A model helicopter's clutch bell drives the rotor gear through this pinion, with 0.85 N m at up to 17,000 rpm, counter-clockwise from above. The gear has 170 teeth, normal module 0.7, 20 degrees pressure angle and a left-hand helix of 15 degrees, on a shaft 69.57 mm away. Measured up from the bell's top face, the gear's teeth lie from 2.5 to 11.5 mm, and two 10 x 19 x 5 bearings with a 7 mm ring between them fill 15.5 to 32.5 mm. The bell's top has an M14 x 1 thread, 5 mm deep. A separate 6 mm starter shaft passes right through and needs a 6 x 10 x 3 bearing at the lower end. Oil mist and grit get in. Yearly need: 400.

The centre distance leaves 22 teeth: (170 + 22) x 0.7 / cos 15° / 2 = 69.57 mm. The helix is right-handed to suit the gear. Teeth 13.5 mm long overlap the 9 mm gear by at least 2 mm at each end, so small height errors don't matter.

The tooth force is 0.85 N m / 7.97 mm = 107 N, or about 50 MPa at the root. That is light for steel, but grit and 17,000 rpm call for hard flanks. So the piece is turned from 16MnCr5, hobbed and case-hardened. The journal and the starter bearing's seat are ground after that, as hardening can move them by more than the 0.01 mm of their fits.

Below the teeth is a right-hand M14 x 1 thread, which the drive tightens; the teeth's end face seats on the bell. Above them a 12.5 mm shoulder carries the lower bearing's inner ring, and the journal is 10.01 mm for a light press fit. The bore is 6.5 mm, clear of the starter shaft, and opens to a 9.99 mm seat, 3 mm deep, for its bearing.

The model, in build123d:

```python
"""Pinion."""

import math
from build123d import *

EDGE = 0.3
TIGHT = 0.01


def polar(radius, angle, z=0):
    return Vector(radius * math.cos(math.radians(angle)), radius * math.sin(math.radians(angle)), z)


def steps(z, *stages, inside=False, edge=EDGE):
    """A turned outline [(diameter, z)] from z upward through stages (diameter, top), or (diameter, diameter at the top, top) for a cone, with its corners chamfered."""
    way, points = -1 if inside else 1, []
    for k, stage in enumerate(stages):
        low, high, top = stage[0], stage[-2], stage[-1]
        below = way * (low - stages[k - 1][-2]) if k else 9
        above = way * (high - stages[k + 1][0]) if k + 1 < len(stages) else 9
        first, last = (min(edge, step / 4, (top - z) / 4) * (step > 0 and low == high > 0) for step in (below, above))
        points += [(low - 2 * way * first, z), (low, z + first), (high, top - last), (high - 2 * way * last, top)]
        z = top
    return [p for k, p in enumerate(points) if k == 0 or p != points[k - 1]]


def housing(bearing, tight=TIGHT):
    """The diameter of the seat for a bearing's outer ring."""
    return round(bearing[1] - tight, 2)


def journal(bearing):
    """The diameter of the seat on which a bearing's inner ring is pressed."""
    return round(bearing[0] + TIGHT, 2)


MODULE, HELIX, PRESSURE_ANGLE, BACKLASH = 0.7, 15, 20, 0.1  # both wheels are thinned, as the acetal gear grows by 0.2 in radius when warm
GEAR_TEETH, PINION_TEETH = 170, 22
PINION_BEARING = (10, 19, 5)
STARTER_BEARING = (6, 10, 3)
DISTANCE_L = 7  # the ring between the pinion's bearings
STARTER_ROOM = 8.5
BELL_H = 13
BELL_DEPTH = 8
PINION_THREAD = 14
PINION_W = 13.5
PINION_SHOULDER = 15.5
PINION_SPAN = PINION_BEARING[2] + DISTANCE_L
PINION_L = PINION_SHOULDER + PINION_SPAN + PINION_BEARING[2]
GEAR_TIP_D, PINION_TIP_D = (MODULE * (teeth / math.cos(math.radians(HELIX)) + 2) for teeth in (GEAR_TEETH, PINION_TEETH))
PINION_THREAD_Z, PINION_RELIEF, PINION_CORE_D = BELL_DEPTH - BELL_H, 1.5, 12.5
PINION_PILOT = PINION_THREAD_Z + STARTER_BEARING[2]
PINION_OUT = steps(PINION_THREAD_Z, (PINION_THREAD, -PINION_RELIEF), (PINION_CORE_D, 0), (PINION_TIP_D, PINION_W), (PINION_CORE_D, PINION_SHOULDER), (journal(PINION_BEARING), PINION_L))
PINION_IN = [*steps(PINION_THREAD_Z, (housing(STARTER_BEARING), PINION_PILOT), inside=True, edge=0.2)[:2], (housing(STARTER_BEARING), PINION_PILOT),
             *steps(PINION_PILOT, (STARTER_ROOM, PINION_PILOT + 0.5), (6.5, PINION_L), edge=0)]


def outline(corners):
    """A flat face through corners (u, v, radius)."""
    edges, ends = [], []
    for before, corner, after in zip(corners[-1:] + corners[:-1], corners, corners[1:] + corners[:1]):
        point, radius = Vector(*corner[:2]), corner[2] if len(corner) > 2 else 0
        back, on = (Vector(*before[:2]) - point).normalized(), (Vector(*after[:2]) - point).normalized()
        half = math.radians(back.get_angle(on)) / 2
        if half > math.pi / 2 - 1e-6:
            continue
        ends.append((point + back * radius / math.tan(half), point + on * radius / math.tan(half)))
        if radius:
            edges.append(Edge.make_three_point_arc(ends[-1][0], point + (back + on).normalized() * radius * (1 / math.sin(half) - 1), ends[-1][1]))
    edges += [Edge.make_line(a[1], b[0]) for a, b in zip(ends, ends[1:] + ends[:1]) if (a[1] - b[0]).length > 1e-6]
    face = Face(Wire(edges))
    return face if face.normal_at().Z > 0 else -face


def turned(outside, inside=None, place=Location(), mode=Mode.ADD):
    """Revolves an outline [(diameter, z)] about the z axis of place."""
    inside = inside or [(0, outside[0][1]), (0, outside[-1][1])]
    points = [(d / 2, z) for d, z in [*outside, *reversed(inside)]]
    points = [p for p, q in zip(points, points[1:] + points[:1]) if p != q]
    revolve(place * (Plane.XZ * outline(points)), Axis.Z.located(place), mode=mode)


def helical_teeth(teeth, hand, width):
    """The toothed body of a helical gear from z = 0 to width; at z = 0 a tooth lies on the x axis."""
    slant = math.radians(HELIX)
    radius, angle = teeth * MODULE / math.cos(slant) / 2, math.atan(math.tan(math.radians(PRESSURE_ANGLE)) / math.cos(slant))
    base, root, tip = radius * math.cos(angle), radius - 1.25 * MODULE, radius + MODULE
    involute = lambda a: math.tan(a) - a
    half = lambda r: math.degrees(math.pi / 2 / teeth - BACKLASH / 2 / radius + involute(angle) - involute(math.acos(min(base / r, 1))))
    flank, edges = (root, tip) if root > base else (root, base, radius, tip), []
    for k in range(teeth):
        middle = 360 * k / teeth
        rise, fall = ([polar(r, middle + way * half(r)) for r in flank] for way in (-1, 1))
        edges += [Edge.make_line(rise[-1], fall[-1]), Edge.make_line(fall[0], polar(root, middle + 360 / teeth - half(root)))]
        for points in (rise, fall):
            edges += [Edge.make_line(*points[:2]), *([Edge.make_three_point_arc(*points[1:])] if len(points) > 2 else [])]
    return Solid.extrude_linear_with_rotation(Face(Wire(edges)), (0, 0, 0), (0, 0, width), hand * math.degrees(width * math.tan(slant) / radius))


with BuildPart() as pinion:
    turned([p for p in PINION_OUT if p[0] < PINION_TIP_D - 1 and p[1] <= 0] + [p for p in PINION_OUT if p[0] < PINION_TIP_D - 1 and p[1] >= PINION_W])
    add(helical_teeth(PINION_TEETH, 1, PINION_W))
    turned(PINION_IN, mode=Mode.SUBTRACT)

result = pinion.part
```
